- A servo's second gear turns on a fixed pin. This part holds the pin's upper end in the plastic top cover.
- Pin: hardened steel, 1.5 mm, reaching 2.0 mm into this part. It must slide in by hand when the cover is lowered over it.
- Cover: glass-filled nylon with a blind hole of 3.5 mm, 1.9 mm deep for this part, its mouth flared over the first 0.25 mm.
- The gear's hardened end face, up to 4.6 mm across, runs 0.15 mm from this part's open end and may rub on it, at about 1,200 rpm in grease.
- Side load from the pin: about 140 N when the servo stalls.
- Needed: 20,000 a year.

The pin alone would press on the nylon with 140 / (1.5 x 2) = 47 MPa. A bush 3.5 mm across bears on 1.25 mm of the hole's length, between its own taper and the flared mouth, and brings that down to 140 / (3.5 x 1.25) = 32 MPa. It also gives the gear a metal face to rub on.

Brass C360 suits both tasks: it runs well against hardened steel and turns quickly from bar. The bush is 2.0 mm long, with about 1 mm of wall. It stands 0.1 mm out of its hole, so that the gear's wider end face rubs on brass and not on the nylon round it.

The outside is knurled and measures 3.54 mm, so it is 0.04 mm tight in the cover. A taper 0.4 mm long at the inner end starts it straight. The bore is reamed to 1.5 mm for a push fit. Its 0.15 mm chamfer at the open end catches the pin as the cover comes down, and the flat ring round that chamfer is the thrust face.

The model, in build123d:

```python
"""Outer bush, drawn upside down: z = 0 at its inner end, the open end on top. The knurled outside is drawn plain."""

from build123d import *

OUTER_PIN_D = 1.5
OUTER_BUSH_D = 3.5
BUSH_L = 2.0
BUSH_TIGHT = 0.04
BUSH_LEAD = 0.15
BUSH_LEAD_L = 0.4
pin_d = OUTER_PIN_D
bush_d = OUTER_BUSH_D

bore, outside = pin_d / 2, (bush_d + BUSH_TIGHT) / 2
with BuildPart() as bush:
    with BuildSketch(Plane.XZ):
        Polygon((bore, 0), (outside - BUSH_LEAD, 0), (outside, BUSH_LEAD_L), (outside, BUSH_L), (bore + BUSH_LEAD, BUSH_L), (bore, BUSH_L - BUSH_LEAD), align=None)
    revolve(axis=Axis.Z)

result = bush.part
```
